Design the rear closure of a robot's joint motor, which also holds the shaft's rear bearing and, at two joints, carries a brake. Each arm has three such motors, so we need fifteen a year.

Take the housing's rear face as zero, positive to the rear. The housing's bore is 50.05 mm, with four M3 threads on a 56 mm circle outside it. Posts for a circuit board screw into these through your part. The bearing is 16 mm across and 5 mm wide, and lies from −3.5 to +1.5 mm. A 0.3 mm shim ring, 13.5 mm inside, goes behind it to take up end play. The coils' sensor board reaches back to −4.8 mm. The brake seats at +3 mm on a 46 mm flange, with three M3 screws on 40 mm whose tips reach −2 mm. It holds 0.5 N m. One of its screws lies midway between two posts, where its hand lever comes out.

At one joint the part also centres the motor in a 63 mm bore of the arm. The shaft runs at 800 rpm.

Everything here must be concentric: the housing's bore, the bearing and, at one joint, the arm. So the part is turned from 6061 bar, and its holes are drilled on the mill.

A spigot of 50.01 mm enters the housing by 2.5 mm. The flange behind it is 3 mm thick and 62.96 mm across, which puts the brake at +3 mm and fits the arm's 63 mm bore. The bearing's seat is 16.01 mm, a slip fit, because the shim sets the bearing's place. The seat starts at −3.5 mm on a 22 mm boss, 1.3 mm clear of the sensor board, and runs to +1.8 mm to take bearing and shim. A 1.2 mm shoulder with a 13.5 mm bore backs them.

The brake's threads lie where spigot and flange overlap, so they are 5.5 mm deep and the screws grip 5 mm. Its 0.5 N m at 20 mm radius is only 25 N over three screws. Four 3.4 mm holes pass the board posts.

The model, in FreeCAD:

```python
"""End plate. The housing's rear face is z = 85, and +z points to the rear."""

import math

import FreeCAD as App
import Part
from FreeCAD import Vector

CLEAR = {3: 3.4, 4: 4.5, 5: 5.5, 6: 6.6}
LEAD_IN = 0.5
PILOT_PLAY = 0.04  # taken off the flange, for the arm's bore
SLIP = 0.01  # added to the seat, so that the bearing slides in
STATOR_OD = 50
BACK_Z = 85
REAR_BEARING = (8, 10.6, 16, 5)
REAR_BEARING_Z = 81.5
SHIM_BORE, SHIM_T = 13.5, 0.3  # behind the rear bearing; its thickness is picked to take up the end play
END_D, END_T, END_SPIGOT, END_BOSS = 63, 3, 2.5, 22
BRAKE_PCD = 40
BRAKE_Z = BACK_Z + END_T
POST_PCD = 56


def polar(r, angle):
    return (r * math.cos(math.radians(angle)), r * math.sin(math.radians(angle)))


def circle_of(pcd, count, start=0):
    return [polar(pcd / 2, start + 360 * k / count) for k in range(count)]


def bevelled(corners):
    """A chain of turned corners (diameter, z, chamfer) as points (diameter, z)."""
    points = []
    for k, (d, z, *size) in enumerate(corners):
        for other in ((corners[k - 1], corners[(k + 1) % len(corners)]) if size else ()):
            run = math.hypot((other[0] - d) / 2, other[1] - z)
            points.append((d + (other[0] - d) * size[0] / run, z + (other[1] - z) * size[0] / run))
        if not size:
            points.append((d, z))
    return points


def half_section(corners):
    points = [Vector(d / 2, 0, z) for d, z in bevelled(corners)]
    return Part.Face(Part.makePolygon(points + points[:1]))


def drills(points, radius):
    """Cylinders that go right through the plate."""
    height = BRAKE_Z - REAR_BEARING_Z + 2
    return [Part.makeCylinder(radius, height, Vector(x, y, REAR_BEARING_Z - 1)) for x, y in points]


C = LEAD_IN
POST_HOLES = circle_of(POST_PCD, 4, 45)
BRAKE_HOLES = circle_of(BRAKE_PCD, 3, 90)
REAR_BEARING_END = REAR_BEARING_Z + REAR_BEARING[3]
END_OUTSIDE = [(END_BOSS, REAR_BEARING_Z), (END_BOSS, BACK_Z - END_SPIGOT), (STATOR_OD + 0.01, BACK_Z - END_SPIGOT, C), (STATOR_OD + 0.01, BACK_Z), (END_D - PILOT_PLAY, BACK_Z), (END_D - PILOT_PLAY, BRAKE_Z, C)]
END_INSIDE = [(REAR_BEARING[2] + SLIP, REAR_BEARING_Z, 0.3), (REAR_BEARING[2] + SLIP, REAR_BEARING_END + SHIM_T), (SHIM_BORE, REAR_BEARING_END + SHIM_T), (SHIM_BORE, BRAKE_Z)]

plate = half_section([*END_OUTSIDE, *END_INSIDE[::-1]]).revolve(Vector(0, 0, 0), Vector(0, 0, 1), 360)
plate = plate.cut(drills(POST_HOLES, CLEAR[3] / 2) + drills(BRAKE_HOLES, 3 / 2))

result = plate
Part.show(result)
```
